This lid closes a 410 x 680 mm battery cabinet with 10 mm corners, and a robot's pedestal stands on it. Positions are x, y in mm from its centre, y to the rear.

Below:
- M6 threads in posts: (±194, ±329), (±195.25, ±140). Each y = ±140 post begins 10 mm toward the centre from its thread.
- M4 nuts in panel flanges: x = −155, 0, 155 at y = ±322.25.

Above:
- 30 mm square posts, M8: (±181.5, −92), (±181.5, 172).
- Bar, M6: (0, 62.5).
- Tray locators, M4: (±70, −65).

Also:
- spare M4 threads: (±70, −15)
- M8 x 1 sensor: (0, −185)
- 28 mm cable bush: (0, 125)

A hard stop of the arm pulls 860 N on each of two posts. Dry rooms; 30 a year.

The plate joins two sets of posts that do not stand in line, so it has to bear bending. I use 8 mm 6061-T6, laser cut to 410 x 680 mm, drilled in a jig and powder coated.

The worst place is a front pedestal post. The pull lifts the plate, so the nearest cabinet post holds it by its screw, not by its edge. That screw lies 48 mm further forward, so 860 N makes 41 N m. In a 50 mm strip, less the 18 mm countersink, that is 121 MPa, well under the alloy's yield of about 240 MPa.

Thickness also serves the screws. An M8 countersink is 4.5 mm deep and leaves 3.5 mm of straight hole. The spare seats and the sensor get full 8 mm threads.

Screws into the cabinet are countersunk from above, those into the pedestal's posts and bar from below. The pedestal's frame can thus be built on the loose plate, which then goes on as one unit.

CAD program (FreeCAD, mm):

```python
"""Cabinet top."""

import FreeCAD as App
import Part
from FreeCAD import Vector

CLEARANCE = {3: 3.4, 4: 4.5, 5: 5.5, 6: 6.6, 8: 9}
SUNK_HEAD = 2.24  # ISO 10642: head over thread
CAB_W = 410
CAB_L = 680
CAB_TOP_T = 8
CORNER_R = 10
CORNER_SCREW = 11
GROOVE_W = 2
GROOVE_IN = 2
SHEET = 1.5
PANEL_IN = GROOVE_IN + (GROOVE_W - SHEET) / 2  # the panels lie this far behind the corner posts
END_SCREW_IN = 14
END_SCREW_XS = (-155, 0, 155)
END_PANEL_Y = CAB_L / 2 - PANEL_IN - SHEET  # its inner face
END_SCREWS = [(x, sy * (END_PANEL_Y - END_SCREW_IN)) for sy in (-1, 1) for x in END_SCREW_XS]
UPRIGHT_T = 12
UPRIGHT_Y = 155
UPRIGHT_SCREW = 15
UPRIGHT_X = CAB_W / 2 - PANEL_IN - SHEET - UPRIGHT_T / 2
CAB_SCREWS = [(sx * x, sy * y) for x, y in ((CAB_W / 2 - CORNER_SCREW, CAB_L / 2 - CORNER_SCREW), (UPRIGHT_X, UPRIGHT_Y - UPRIGHT_SCREW)) for sx in (-1, 1) for sy in (-1, 1)]
LOCATORS = ((-70, -65), (70, -65))
SPARE_SEAT_Y = -15  # a tapped hole behind each locator, for a backstop; a screw closes it
SENSOR_AT = (0, -185)
RISER_AT = (0, 125)
GROMMET_D = 28
PED_FRONT = -110
PED_BACK = 190
NICHE_BACK = 55
POST = 30
POST_X = 181.5
POST_YS = (PED_FRONT + 2 * SHEET + POST / 2, PED_BACK - 2 * SHEET - POST / 2)
POSTS = [(sx * POST_X, y) for y in POST_YS for sx in (1, -1)]
SPINE_T = 12
SPINE_AT = (0, NICHE_BACK + SHEET + SPINE_T / 2)
Z = Vector(0, 0, 1)


def drilled(at, along, d, depth, sink=None):
    """The cutter for one hole; sink is the diameter of its countersink."""
    if not sink:
        return Part.makeCylinder(d / 2, depth, at, along)
    sink_depth = (sink - d) / 2
    head = Part.makeCone(sink / 2, d / 2, sink_depth, at, along)
    shank = Part.makeCylinder(d / 2, depth - sink_depth, at + along * sink_depth, along)
    return head.fuse(shank)


def cleared(points, along, m, depth, sunk=False):
    """Clearance holes for screws of thread m."""
    return [drilled(Vector(*p), along, CLEARANCE[m], depth, sink=round(SUNK_HEAD * m, 2) if sunk else None) for p in points]


def tapped(points, along, m, depth):
    """Tapped through holes, drawn at the thread's nominal diameter."""
    return [drilled(Vector(*p), along, m, depth) for p in points]


CAB_TOP_POST_HOLES = cleared([(x, y, CAB_TOP_T) for x, y in CAB_SCREWS], -Z, 6, CAB_TOP_T, sunk=True)
CAB_TOP_PANEL_HOLES = cleared([(x, y, CAB_TOP_T) for x, y in END_SCREWS], -Z, 4, CAB_TOP_T, sunk=True)
CAB_TOP_PEDESTAL_HOLES = cleared([(x, y, 0) for x, y in POSTS], Z, 8, CAB_TOP_T, sunk=True)
CAB_TOP_SPINE_HOLE = cleared([(*SPINE_AT, 0)], Z, 6, CAB_TOP_T, sunk=True)
LOCATOR_HOLES = cleared([(x, y, 0) for x, y in LOCATORS], Z, 4, CAB_TOP_T)
SPARE_SEATS = tapped([(x, SPARE_SEAT_Y, CAB_TOP_T) for x, _ in LOCATORS], -Z, 4, CAB_TOP_T)
CAB_TOP_HOLES = (CAB_TOP_POST_HOLES + CAB_TOP_PANEL_HOLES + CAB_TOP_PEDESTAL_HOLES + CAB_TOP_SPINE_HOLE + LOCATOR_HOLES + SPARE_SEATS
                 + [drilled(Vector(*RISER_AT, 0), Z, GROMMET_D, CAB_TOP_T)]
                 + tapped([(*SENSOR_AT, CAB_TOP_T)], -Z, 8, CAB_TOP_T))  # M8 x 1

plate = Part.makeBox(CAB_W, CAB_L, CAB_TOP_T, Vector(-CAB_W / 2, -CAB_L / 2, 0))
corners = [e for e in plate.Edges if e.BoundBox.ZLength > CAB_TOP_T / 2]
plate = plate.makeFillet(CORNER_R, corners)

result = plate.cut(CAB_TOP_HOLES)
Part.show(result)
```
